At the rear of a 337 kg tracked mower, a cross member ties two upright side plates together above the battery bay. Take y from the machine's middle, x forward from the plane where the chassis rails end, and z from the rails' axis. The plates' inner faces stand at y ±409 and offer a landing from x -60 to 0 and from z -30 to 29. The rails, 50 × 50 mm, butt against its front at y ±370. An upright sheet also lies on that front face, and the bay's front wall ends under the member at z -25. As worst load take half the machine's weight, 1.65 kN, rounded up to 2 kN, at mid-length, when it grounds or is slung there. We build 300 machines a year.

Half the machine hung on the middle gives 2 kN × 818 / 4 = 409 N m, counting the ends as free to turn. Square tube of 50 × 50 × 3 has about 7,800 mm³ and sees 52 MPa, under a quarter of S235's yield.

An open channel would carry this bending too, but it twists easily when one track climbs a stone. A closed tube resists that and gives flat faces on every side that something joins.

Its 50 mm height matches the rails, and its underside comes to z -25, where the front wall ends. Its front is flat only from z -19 to 19, so the rails' side walls meet it there, but their top and bottom walls stand 0.8 to 6 mm off its rounded edges. The weld must fill that gap. The ends fall inside the landing on the side plates, with room above, below and behind them for a weld.

Two square saw cuts, 818 mm apart, make the piece.

The model, in FreeCAD:

```python
"""Upper cross tube. It lies along x here, which is y in the brief; origin at mid-length on the tube's axis, 25 mm behind the rails' ends."""

import FreeCAD as App
import Part
from FreeCAD import Vector

TUBE, TUBE_WALL, TUBE_R = 50, 3, 6
DRIVE_Y = 409


def rounded_bar(start, end, h, w, r):
    """Rectangular bar along x, its long edges rounded."""
    bar = Part.makeBox(end - start, w, h, Vector(start, -w / 2, -h / 2))
    long_edges = [e for e in bar.Edges if abs(e.CenterOfMass.x - (start + end) / 2) < 1e-6]
    return bar.makeFillet(r, long_edges)


def box_tube(start, end, h=TUBE, w=TUBE, wall=TUBE_WALL, r=TUBE_R):
    """Rectangular tube along x."""
    outer = rounded_bar(start, end, h, w, r)
    inner = rounded_bar(start, end, h - 2 * wall, w - 2 * wall, r - wall)
    return outer.cut(inner)


result = box_tube(start=-DRIVE_Y, end=DRIVE_Y)
Part.show(result)
```
